This plate lies under a firefighter's right boot and passes an exoskeleton's load to the floor, 670 N, sometimes with only the forefoot on a stair. From a point under the ankle joint, x to the rear and y inboard, the ankle bracket (58 x 28 mm) has M6 threads at (±21, 0). The boot's middle is at y = 86, and its sole fits within 325 x 125 mm. Two load cells, 26 mm across with bodies 4.5 mm high, lie at (28, 86) and (−150, 86); only their buttons may stand above the plate. Their leads end in an M8 x 0.5 socket at (0, −26). A heel cup has three M3 threads 54 mm round the rear cell, at the rear and 80° to each side; a footbed needs M4 threads at (−56, 58) and (−56, 114). Boot straps 25 mm wide pull with 1.5 kN at x = −150 and −63, 56 mm either side of the middle. Rubber covers the underside. Twenty a year.

The load enters beside the boot, so the plate is one piece with a tab under the ankle. At 20 a year it is milled from 7075-T6, 8 mm thick, 317 mm long and 122 mm wide at the boot.

The cells sink into 4.5 mm pockets, which leave 3.5 mm of floor. Their leads run in a groove to an 18 mm well, drop through it and reach the socket in a 4 mm deep duct underneath. Ankle and heel screws are countersunk from below.

Each strap loops round a bar 5 x 5 mm, left between a slot and a notch in the edge. Square edges would cut the webbing, so the four long edges of each bar are rounded to 1 mm, and the mouths of slot and notch with them. The recess under the bar, 3 mm deep, reaches 1.5 mm past the slot to make room for this. The rounding leaves a section modulus of 19.0 mm³. Over 28 mm, with fixed ends, the bar bends with 1,500 × 28 / 12 / 19.0 = 184 MPa, where 7075-T6 yields at about 500.

Five pockets from below, 5.5 deep, save weight. None lies between the outboard instep bar and the boot's middle, where the load crosses from forefoot to tab.

The model, in CadQuery:

```python
"""Right sole plate, from its underside. It is drawn with y inboard and mirrored at the end, so that the finished plate has y outboard and the boot's middle at y = -86."""

import math
import cadquery as cq

HUB = "hub"  # marks a circle that an outline wraps round
BASE_SCREW_X = 21
SOLE_T = 8
SOLE_POCKET = 5.5
SOLE_Y = 86
SOLE_HALF = 61
TAB_X = 36
TAB_Y = -38
HEEL, TOE, HEEL_ROOM = (28, SOLE_Y, 59), (-186, SOLE_Y, 44), 100  # the cup takes a fire boot's heel
SOLE_OUTLINE = [(-TAB_X, TAB_Y, 10), (TAB_X, TAB_Y, 10), (TAB_X, 24, 8), (*HEEL, HUB), (-40, SOLE_Y + SOLE_HALF, 200), (-190, SOLE_Y + SOLE_HALF, 40), (*TOE, HUB), (-190, SOLE_Y - SOLE_HALF, 40), (-TAB_X, SOLE_Y - SOLE_HALF, 8)]
FOOTBED_SCREWS = [(-56, SOLE_Y + k * 28) for k in (-1, 1)]
SOLE_SENSORS = [HEEL[:2], (-150, SOLE_Y)]
SENSOR_D = 26
SENSOR_H = 4.5
SOLE_DUCT_W = 6
SOLE_DUCT_H = 4
SOLE_WELL_D = 18
SOLE_SOCKET_Y = -26
SOLE_POCKETS = [(-132, -94, 44, 78), (-132, -66, 94, 128), (-46, 10, 100, 130), (-218, -170, 62, 110), (48, 72, 66, 106)]  # x0, x1, y0, y1
HEEL_WALL = 8
HEEL_SCREW_ANGLES = (-80, 0, 80)
HEEL_R = (HEEL_ROOM + HEEL_WALL) / 2
HEEL_SCREWS = [(HEEL[0] + HEEL_R * math.cos(math.radians(a)), SOLE_Y + HEEL_R * math.sin(math.radians(a))) for a in HEEL_SCREW_ANGLES]
BOOT_STRAPS = {"Toe strap": (-150, 95), "Instep strap": (-63, 140)}  # x and height
STRAP_BAR = 5
STRAP_BAR_Y = 56
STRAP_SLOT = (28, 3.5)
STRAP_EDGE = 1  # radius of the bars' edges, which square would cut the webbing
STRAP_LEDGE = 1.5  # how far the recess under a bar reaches past its slot, so that the lower edges have room for that radius
CLEARANCE = {3: 3.4, 4: 4.5, 5: 5.5, 6: 6.6}


def polar(radius, angle):
    return cq.Vector(radius * math.cos(math.radians(angle)), radius * math.sin(math.radians(angle)))


def arcs(points):
    """For each rounded corner (x, y, r) or hub (x, y, r, HUB): its arc's centre, radius, first heading and turn; a turn to the right is negative."""
    spots, hubs = [cq.Vector(p[0], p[1]) for p in points], [p[2] if len(p) > 3 else 0 for p in points]
    headings = []
    for a, b, ra, rb in zip(spots, spots[1:] + spots[:1], hubs, hubs[1:] + hubs[:1]):
        headings.append(math.degrees(math.atan2((b - a).y, (b - a).x) - math.asin((rb - ra) / (b - a).Length)))
    found = []
    for k, point in enumerate(points):
        before = headings[k - 1]
        turn = (headings[k] - before + 180) % 360 - 180
        if hubs[k]:
            found.append((spots[k], hubs[k], before, turn % 360))
        else:
            radius = math.copysign(point[2], turn)
            found.append((spots[k] + polar(radius / math.cos(math.radians(turn / 2)), before + turn / 2 + 90), radius, before, turn))
    return found


def along(arc):
    """Start, middle and end of an arc."""
    centre, radius, heading, turn = arc
    return [centre + polar(radius, heading + turn * part - 90) for part in (0, 0.5, 1)]


def outline(points):
    """The closed wire of lines and arcs."""
    first, *others = [along(arc) for arc in arcs(points)]
    wire = cq.Workplane("XY").moveTo(first[0].x, first[0].y).threePointArc(first[1], first[2])
    for start, middle, end in others:
        wire = wire.lineTo(start.x, start.y).threePointArc(middle, end)
    return wire.close()


def countersunk(plate, spots, size):
    """Screw holes with their heads in the underside, whose workplane has y reversed."""
    return (
        plate.faces("<Z").workplane(origin=(0, 0, 0))
        .pushPoints([(x, -y) for x, y in spots])
        .cskHole(CLEARANCE[size], 2.24 * size, 90)
    )


def strap_bars(inside, outside, height, longer=0):
    """At each of the four bars, a window from so far inside its middle to so far outside, and so much longer than the slot at each end."""
    middle = STRAP_BAR_Y + (inside + outside) / 2
    return (
        cq.Workplane("XY")
        .pushPoints([(x, SOLE_Y + k * middle) for x, _ in BOOT_STRAPS.values() for k in (-1, 1)])
        .rect(STRAP_SLOT[0] + 2 * longer, outside - inside)
        .extrude(height)
        .edges("|Z").fillet(1.6)
    )


def make_left_sole_plate():
    """The load cells lie in its top, under the footbed; their leads drop through a well and run under it to the socket on the ankle's tab."""
    bar, slot = STRAP_BAR / 2, STRAP_BAR / 2 + STRAP_SLOT[1]
    plate = (
        outline(SOLE_OUTLINE).extrude(SOLE_T)
        .cut(strap_bars(-slot, -bar, SOLE_T))
        .cut(strap_bars(bar, 4 * bar, SOLE_T))
        .cut(strap_bars(-slot - STRAP_LEDGE, 4 * bar, SOLE_T - STRAP_BAR, STRAP_LEDGE))
    )
    # the bars' long edges; the rounding runs on round the mouths of slots and notches
    plate = (
        plate.edges("|X")
        .filter(lambda edge: abs(abs(edge.Center().y - SOLE_Y) - STRAP_BAR_Y) < bar + 0.1)
        .fillet(STRAP_EDGE)
    )

    for x0, x1, y0, y1 in SOLE_POCKETS:
        plate = plate.cut(
            cq.Workplane("XY", origin=(x0, y0, 0))
            .box(x1 - x0, y1 - y0, SOLE_POCKET, centered=False)
            .edges("|Z").fillet(6)
        )
    plate = plate.cut(
        cq.Workplane("XY", origin=(0, SOLE_SOCKET_Y, 0))
        .box(SOLE_DUCT_W, SOLE_Y - SOLE_SOCKET_Y, SOLE_DUCT_H, centered=(True, False, False))
    )

    floor = SOLE_T - SENSOR_H
    plate = plate.cut(
        cq.Workplane("XY", origin=(0, 0, floor))
        .pushPoints(SOLE_SENSORS).circle((SENSOR_D + 0.4) / 2).extrude(SENSOR_H)
    ).cut(
        cq.Workplane("XY", origin=(SOLE_SENSORS[1][0], SOLE_Y, floor))
        .box(SOLE_SENSORS[0][0] - SOLE_SENSORS[1][0], SOLE_DUCT_W, SENSOR_H, centered=(False, True, False))
    )

    plate = (
        plate.faces(">Z").workplane(origin=(0, 0, 0))
        .pushPoints([(0, SOLE_Y)]).hole(SOLE_WELL_D)
        .pushPoints([(0, SOLE_SOCKET_Y)]).hole(8)  # M8 x 0.5
        .pushPoints(FOOTBED_SCREWS).hole(4)  # M4
    )
    plate = countersunk(plate, [(k * BASE_SCREW_X, 0) for k in (-1, 1)], 6)
    return countersunk(plate, HEEL_SCREWS, 3)


result = make_left_sole_plate().mirror("XZ")
```
